- Drives a toothed belt from a standard servo; five a year.
- Datum: the free end of the servo's spline. The spline has 25 teeth, 5.9 mm over the tips and 5.3 mm over the roots. It is 4 mm high, rises from a flat boss, and has an M3 thread 6 mm deep in its end.
- Belt: GT2, 6 mm wide, centre 7.7 mm above the datum. The driven pulley has 120 teeth, 73 mm away, and must turn at a sixth of the speed.
- Torque: 1.0 N m at stall, both directions.
- The belt must not climb off, and the pulley must come off for servo changes.

A sixth of the speed means 20 teeth, only 12.2 mm over the tips. The spline's teeth are 0.3 mm high, too fine for powder printing, so I print this part in resin and form the socket directly, with 0.05 mm of play.

The socket grips 3.5 mm of the spline and stops 0.5 mm short of the servo's boss. At stall, 1.0 N m at a 2.8 mm radius is 357 N. Spread over 25 flanks of 0.3 × 3.5 mm, that presses with about 14 MPa. A 13 mm hub leaves a wall of more than 3 mm round it.

A 4 mm web rests on the spline's end, and an M3 screw clamps it. The screw's head sinks in a 6.2 mm bore inside the toothed part, so the belt can run close above the servo. Flanges 17.2 mm across keep the belt on a 7 mm toothed width.

The part in CadQuery (millimetres):

```python
"""Servo pulley. 20 teeth. Its origin is the end of the servo's spline."""

import math
import cadquery as cq

M3_CLEAR = 3.4
STAND_H = 71
BASE_T = 4
BASE_TOP = STAND_H + BASE_T
SOCKET_FLOOR = 1
POST_L = 100
POST_Z = BASE_TOP + SOCKET_FLOOR
DECK_T = 5
POST_SEAT = 1
DECK = POST_Z + POST_L - POST_SEAT + DECK_T
LINE_Z = -40
DRUM_W = 8
SPOOL_FLANGE_T = 2
BELT_PITCH = 2
BELT_GROOVE = 1.2
BELT_GROOVE_DEPTH = 0.75
BELT_CORD = 0.25
SERVO_TEETH = 20
TEETH_W = 7
BELT_FLANGE_T = 1.2
BELT_FLANGE_H = 2.5
BELT_Z = LINE_Z - DRUM_W / 2 - SPOOL_FLANGE_T - TEETH_W / 2
SERVO_H = 37
SERVO_BOSS_H, SPLINE_D, SPLINE_ROOT_D, SPLINE_H, SPLINE_TEETH = 2.5, 5.9, 5.3, 4, 25
SERVO_FOOT_T = 4
SERVO_PLAY = 0.3
SERVO_Z = BASE_TOP + SERVO_FOOT_T + SERVO_PLAY
SPLINE_TOP = SERVO_Z + SERVO_H + SERVO_BOSS_H + SPLINE_H
PULLEY_HUB_D, PULLEY_GRIP, PULLEY_WEB = 13, 3.5, 4


def pulley_d(teeth):
    return teeth * BELT_PITCH / math.pi - 2 * BELT_CORD


def belt_teeth(teeth):
    """The section of a GT2 pulley."""
    return (
        cq.Sketch()
        .circle(pulley_d(teeth) / 2)
        .parray(pulley_d(teeth) / 2, 0, 360, teeth)
        .slot(2 * BELT_GROOVE_DEPTH - BELT_GROOVE, BELT_GROOVE, mode="s")
        .reset()
    )


def spline(play):
    """The section of a standard servo's 25-tooth spline."""
    corners = []
    for k in range(2 * SPLINE_TEETH):
        r = (SPLINE_ROOT_D if k % 2 else SPLINE_D) / 2 + play
        a = math.radians(k * 180 / SPLINE_TEETH)
        corners.append((r * math.cos(a), r * math.sin(a)))
    return cq.Workplane("XY").polyline(corners).close()


belt = DECK + BELT_Z - SPLINE_TOP
teeth = (
    cq.Workplane("XY", origin=(0, 0, belt))
    .placeSketch(belt_teeth(SERVO_TEETH))
    .extrude(TEETH_W / 2, both=True)
)
socket = spline(0.05).extrude(-PULLEY_GRIP)
part = (
    cq.Workplane("XY", origin=(0, 0, -PULLEY_GRIP))
    .circle(PULLEY_HUB_D / 2)
    .extrude(PULLEY_GRIP + belt - TEETH_W / 2)
    .union(teeth)
)
for z in (belt - TEETH_W / 2 - BELT_FLANGE_T, belt + TEETH_W / 2):
    part = part.union(
        cq.Workplane("XY", origin=(0, 0, z))
        .circle(pulley_d(SERVO_TEETH) / 2 + BELT_FLANGE_H)
        .extrude(BELT_FLANGE_T)
    )

result = (
    part.cut(socket)
    .cut(cq.Workplane("XY").circle(M3_CLEAR / 2).extrude(PULLEY_WEB))
    .cut(cq.Workplane("XY", origin=(0, 0, PULLEY_WEB)).circle(6.2 / 2).extrude(2 * belt))
)
```
